- Floor of a three-wheeled indoor robot of 53 kg with its load. It carries wheels, column and electronics. 100 a year.
- Datum: robot centre, front toward -y. The underside is 22 mm above the floor, and nothing may hang below it.
- Wheel frames at -30°, 90° and 210°: M5 feet at radius 210 and 230, 89 to either side. The wheels are Ø127, with axles 63.5 above the floor, and fill radius 213 to 253. Each must come out radially.
- Column posts: M6 at (±80, 75) and (±80, 178).
- Three light bars, 190 x 12 x 11, shine down 40 inside the front and side walls. Their 2 mm ears have M3 holes 200 apart.
- Thin cover walls stand on it, at 267 from the centre by the wheels and at y = -225 in front. They must not take the first knock. Their feet slide under six shoulder studs with M3 threads, at (±130, -213), (±261, -7) and (±213, 146).
- The electronics have M3 ears and need air from below.

The plate spreads about 173 N from each wheel and must take flush screws from below. I cut it by laser from 10 mm 6061, then drill, tap and powder-coat it. An M6 countersink is 3.4 mm deep, which leaves 6.6 mm under the posts.

At the plate's top face the wheel is 110 mm wide (2√(63.5² - 31.5²)), so its slot is 118 mm. The slot runs out through the edge, or the wheel couldn't leave radially. Its mouth widens to 149.6 mm for a bar that closes it, held by M3 threads in the plate's edge with 3.5 mm of metal on either side.

The light bars hang by their ears in openings of 191 x 13 mm and end 1 mm above the underside. Large windows let air in. The rim stands 5 mm outside the cover walls, so a door frame meets the plate first.

CAD program (CadQuery, mm):

```python
"""Bottom plate. z = 0 is its underside, 22 above the floor."""

import math
import cadquery as cq


def polar(radius, angle):
    return (radius * math.cos(math.radians(angle)), radius * math.sin(math.radians(angle)))


def both(spots):
    """Spots on the right, and their mirror images on the left."""
    return [*spots, *((-x, *rest) for x, *rest in spots[::-1] if x)]


def along(a, b, run, depth=0):
    """The point that lies run along the line from a to b, and depth to its left."""
    length = math.dist(a, b)
    dx, dy = (b[0] - a[0]) / length, (b[1] - a[1]) / length
    return (a[0] + dx * run - dy * depth, a[1] + dy * run + dx * depth)


PITCH = {3: 0.5}
CLEARANCE = {5: 5.5, 6: 6.6}
COUNTERSINK = 2.24  # ISO 10642 head, in thread diameters
WHEEL_ANGLES = (-30, 90, 210)
WHEEL_FACE, WHEEL_FACE_HALF = 267, 106
CORNER_FRONT = along((0, 0), polar(1, WHEEL_ANGLES[0]), WHEEL_FACE, -WHEEL_FACE_HALF)
CORNER_WIDE = along((0, 0), polar(1, WHEEL_ANGLES[0]), WHEEL_FACE, WHEEL_FACE_HALF)
CORNER_SIDE, CORNER_REAR = (213, 187), (WHEEL_FACE_HALF, WHEEL_FACE)
BASE_OUTLINE = both([CORNER_FRONT, CORNER_WIDE, CORNER_SIDE, CORNER_REAR])
BASE_FRONT = CORNER_FRONT[1]
BOTTOM_Z, BOTTOM_TOP, BOTTOM_PROUD = 22, 32, 5
SKIRT_SCREW_DEPTH = 12
SKIRT_STUDS = both([(130, BASE_FRONT + SKIRT_SCREW_DEPTH)])
SHELL_STUDS = both([along(CORNER_WIDE, CORNER_SIDE, run, SKIRT_SCREW_DEPTH) for run in (40, 200)])
MAST_POSTS = both([(80, 75), (80, 178)])
LIGHT_LENGTH, LIGHT_WIDTH, LIGHT_DEPTH = 190, 12, 40
SIDE_ANGLE = math.degrees(math.atan2(CORNER_SIDE[1] - CORNER_WIDE[1], CORNER_SIDE[0] - CORNER_WIDE[0]))
SIDE_LIGHT = along(CORNER_WIDE, CORNER_SIDE, 139, LIGHT_DEPTH)
EAR = 5
# length of each case, and the (x, y, angle) of its places
CASES = {
    "Servo driver": (66, [(x, y, -3 * x) for x in (30, -30) for y in (-42, 48)]),
    "Contactor": (40, [(55, -155, 0)]),
    "Precharge relay": (32, [(-2, -144, 180)]),
    "Distribution block": (114, [(38, -110, 0)]),
    "Shunt regulator": (70, [(128, 135, 90)]),
    "Light bar": (LIGHT_LENGTH, [(0, BASE_FRONT + LIGHT_DEPTH, 0), (*SIDE_LIGHT, SIDE_ANGLE),
                                 (-SIDE_LIGHT[0], SIDE_LIGHT[1], -SIDE_ANGLE)]),
}
MOTOR_WINDOW = ((-25, 95), (-88, -36))
FLOOR_WINDOWS = [((-185, -98), (-10, 88)), ((-165, -112), (168, 205)), ((68, 100), (10, 52))]  # air comes in here
EAR_SPOTS = [
    along((x, y), (x + polar(1, angle)[0], y + polar(1, angle)[1]), run)
    for length, places in CASES.values()
    for x, y, angle in places
    for run in (length / 2 + EAR, -length / 2 - EAR)
]

WHEEL_Z = 23
GEARBOX_FACE = 190
FRAME_SIDE = 89
FRAME_END_Z = (20, 40)
WHEEL_SLOT, GATE_HALF, GATE_T = 59, 74.5, 6  # each wheel's slot is open to the plate's edge, and a screwed gate shuts it
GATE_SCREW = 67
FRAME_SPOTS = [
    along((0, 0), polar(1, angle), GEARBOX_FACE + z, side)
    for angle in WHEEL_ANGLES
    for side in (-FRAME_SIDE, FRAME_SIDE)
    for z in FRAME_END_Z
]

t = BOTTOM_TOP - BOTTOM_Z


def block(xs, ys):
    """A block as thick as the plate."""
    return cq.Workplane("XY").box(xs[1] - xs[0], ys[1] - ys[0], t, centered=False).translate((xs[0], ys[0], 0))


def countersunk(body, size, spots):
    """Countersinks the underside, where the workplane's y runs towards the front."""
    return (
        body.faces("<Z")
        .workplane(origin=(0, 0, 0))
        .pushPoints([(x, -y) for x, y in spots])
        .cskHole(CLEARANCE[size], COUNTERSINK * size, 90)
    )


plate = (
    cq.Workplane("XY")
    .polyline(BASE_OUTLINE)
    .close()
    .offset2D(BOTTOM_PROUD, "intersection")
    .extrude(t)
    .edges("|Z")
    .fillet(6)
)

# the openings of one wheel, which looks along +x
edge = WHEEL_FACE + BOTTOM_PROUD + 1
gate_seat = WHEEL_FACE + BOTTOM_PROUD - GATE_T
slot = block((GEARBOX_FACE + WHEEL_Z - 3, edge), (-WHEEL_SLOT, WHEEL_SLOT)).edges("|Z and <X").fillet(5)
gate = block((gate_seat, edge), (-GATE_HALF - 0.3, GATE_HALF + 0.3))
window = block([GEARBOX_FACE + z for z in MOTOR_WINDOW[1]], MOTOR_WINDOW[0]).edges("|Z").fillet(12)

# M3 thread, 7.5 deep, with its core hole and drill point
size, depth = 3, 7.5
core, bottom = size - PITCH[size], depth + 2 * PITCH[size]
tap = (
    cq.Workplane("XY")
    .polyline([
        (0, 0),
        (0, size / 2),
        (-depth, size / 2),
        (-depth, core / 2),
        (-bottom, core / 2),
        (-bottom - 0.18 * core, 0),
    ])
    .close()
    .revolve(360, (0, 0, 0), (1, 0, 0))
)
taps = [tap.translate((gate_seat, y, t / 2)) for y in (-GATE_SCREW, GATE_SCREW)]

for angle in WHEEL_ANGLES:
    for tool in (slot, gate, window, *taps):
        plate = plate.cut(tool.rotate((0, 0, 0), (0, 0, 1), angle))

for xs, ys in FLOOR_WINDOWS:
    plate = plate.cut(block(xs, ys).edges("|Z").fillet(12))

# the light bars lie in the plate, out of a door sill's way
light = (
    cq.Workplane("XY")
    .rect(LIGHT_LENGTH + 1, LIGHT_WIDTH + 1)
    .extrude(t)
    .edges("|Z")
    .fillet(3)
)
for x, y, angle in CASES["Light bar"][1]:
    plate = plate.cut(light.rotate((0, 0, 0), (0, 0, 1), angle).translate((x, y, 0)))

plate = countersunk(plate, 5, FRAME_SPOTS)
plate = countersunk(plate, 6, MAST_POSTS)
plate = (
    plate.faces(">Z")
    .workplane(origin=(0, 0, t))
    .pushPoints(EAR_SPOTS + SKIRT_STUDS + SHELL_STUDS)
    .hole(3)
)

result = plate
```
